Two of these rings seal the ball of a water valve, one on each side, so 400,000 are needed a year. Each sits in a brass pocket 28 mm in diameter and 2.5 mm deep, whose flat floor is 14 mm from the centre of a polished 34 mm ball and is pierced by a 21 mm passage. The ring must seal with no help from pressure, over depth errors of a few hundredths of a millimetre, yet let the ball turn easily by hand. At 25 bar the ball pushes on it with about 1 kN. Water may reach 120 °C. It has to stay in its pocket while the valve is put together.

Low friction against a polished ball and resistance to hot water point to PTFE, turned from sintered tube.

The free ring is 0.1 mm too tall for its room, so the ball always squeezes it. A stiff ring would turn that small squeeze into a high and uncertain force. This one is made to spring: its back is dished by 0.2 mm inside a flat heel that starts at 26.5 mm diameter, so the ball bends the inner lip.

The ball touches only a spherical land, from the 21.5 mm bore out to 23 mm. Outside that, a cone falls away from the ball, which keeps the rubbing ring small and the torque low.

The outside is 28.08 mm, a light press in the pocket that holds the ring during assembly. A 0.3 mm chamfer at the back leads it in. The land's height over the heel decides the squeeze, so it is gauged over a master ball.

CAD program (FreeCAD, mm):

```python
"""Seat. At its free size, with its heel on z = 0."""

from math import sqrt
import FreeCAD as App
import Part
from FreeCAD import Vector

BALL_D = 34
SEAT_D, SEAT_BORE, SEAT_T = 28, 21.5, 3
SEAT_LAND_D, SEAT_FACE_D = 23, 27  # the ball bears on a narrow land, and a cone falls away outside it
SEAT_HEEL_D, SEAT_DISH = 26.5, 0.2  # the back is dished inside its heel, so that the lip springs
SEAT_X = 14  # floor of each seat pocket
SEAT_SQUEEZE = 0.1
SEAT_TIGHT = 0.08  # on the pocket's diameter
BREAK = 0.3  # on hidden edges


def seat_height(d):
    """How high a free seat's spherical land stands over its heel, at that diameter."""
    return SEAT_X + SEAT_SQUEEZE - sqrt(BALL_D ** 2 - d ** 2) / 2


outside = (SEAT_D + SEAT_TIGHT) / 2
land_mid_d = (SEAT_LAND_D + SEAT_BORE) / 2

points = [
    Vector(SEAT_BORE / 2, 0, seat_height(SEAT_BORE)),
    Vector(SEAT_BORE / 2, 0, SEAT_DISH),
    Vector(SEAT_HEEL_D / 2, 0, 0),
    Vector(outside - BREAK, 0, 0),
    Vector(outside, 0, BREAK),
    Vector(outside, 0, SEAT_T),
    Vector(SEAT_FACE_D / 2, 0, SEAT_T),
    Vector(SEAT_LAND_D / 2, 0, seat_height(SEAT_LAND_D)),
]
land = Part.Arc(points[-1], Vector(land_mid_d / 2, 0, seat_height(land_mid_d)), points[0])
profile = Part.Wire(Part.makePolygon(points).Edges + [land.toShape()])

result = Part.Face(profile).revolve(Vector(0, 0, 0), Vector(0, 0, 1), 360)
Part.show(result)
```
